- Closes half of an electrical cabinet's rear opening, 760 wide and 341 high, in a room with conductive dust. Two equal doors meet at the middle.
- Datum: centre of the door's outer face.
- Seal: a foam frame 12 wide and 6 thick. Its seat lies 19 mm behind the outer face, and it should be pressed to 4. It runs round the whole opening; where the doors meet, both shut on a post with foam 20 wide and 10 thick, whose seat lies 22 behind the outer face.
- Hinges: leaves lie on the outer face at one side edge, 110 above and below the centre. The door swings 190°.
- Lock: a 19 mm body, 131 above the centre.
- Fan or outlet filter: snaps into a square cut-out of 92 in 1.5 to 2 mm sheet, 20 below the centre; the fan weighs 0.45 kg.
- Earth: the fan runs on 230 V, so each door is earthed through an M5 weld stud on its inner face, 80 above the centre.
- An inductive safety sensor must detect the shut door from inside, at 1.5 mm from the sheet.
- Yearly need: 80.

An inductive sensor sees steel best, and the hinge leaves need something to weld to, so the door is 1.5 mm DC01 sheet, laser cut and bent.

All four edges are folded in by 15. That puts the rim 4 mm before the seal's seat, which presses the 6 mm foam by a third, and it stiffens the sheet round the large cut-out. At the middle post the rim stands 7 before the seat, and presses the 10 mm foam by 3.

At 375 × 336 the door leaves 2.5 above and below, 3 at the hinge side and 4 between the two doors. The bends stop 3.75 short of each corner, so they don't tear into each other. If the folds stopped there over their whole depth, each corner would have a slot 3.2 wide and 13.5 high, which lets the dust in past the foam. So from 6 behind the outer face inward the side folds run on by 3.75 and the top and bottom ones by 2, and each corner is welded shut, relief included, and ground flush, on the rim too. The model shows the corners as ground.

The lock hole is 19.2, and the fan's cut-out 92 square. Both lie on the centre line, so one blank serves the left and the right door. The earth stud, which the model leaves out, is welded on the same line, and its contact face is kept bare of paint.

The model, in FreeCAD:

```python
"""Cabinet door."""

import FreeCAD as App
import Part
from FreeCAD import Vector

THIN = 1.5
DOOR_W = 375
DOOR_H = 336
DOOR_FOLD = 15
LOCK_UP = 131
FAN_UP = -20
FAN_CUT = 92
LOCK_D = 19


def block(inset):
    """As deep as the folds, and that far inside the door's outer faces; the bends round its front edges."""
    body = Part.makeBox(DOOR_W - 2 * inset, DOOR_H - 2 * inset, DOOR_FOLD - inset,
                        Vector(inset - DOOR_W / 2, inset - DOOR_H / 2, -DOOR_FOLD))
    bends = [e for e in body.Edges if abs(e.CenterOfMass.z + inset) < 1e-6]
    return body.makeFillet(2 * THIN - inset, bends)


door = block(0).cut(block(THIN))  # its corners are welded shut, reliefs included, and ground flush

lock = Part.makeCylinder((LOCK_D + 0.2) / 2, THIN, Vector(0, LOCK_UP, -THIN))
fan = Part.makeBox(FAN_CUT, FAN_CUT, THIN, Vector(-FAN_CUT / 2, FAN_UP - FAN_CUT / 2, -THIN))
fan = fan.makeFillet(1, [e for e in fan.Edges if abs(e.Length - THIN) < 1e-6])
door = door.cut(lock).cut(fan)

result = door
Part.show(result)
```
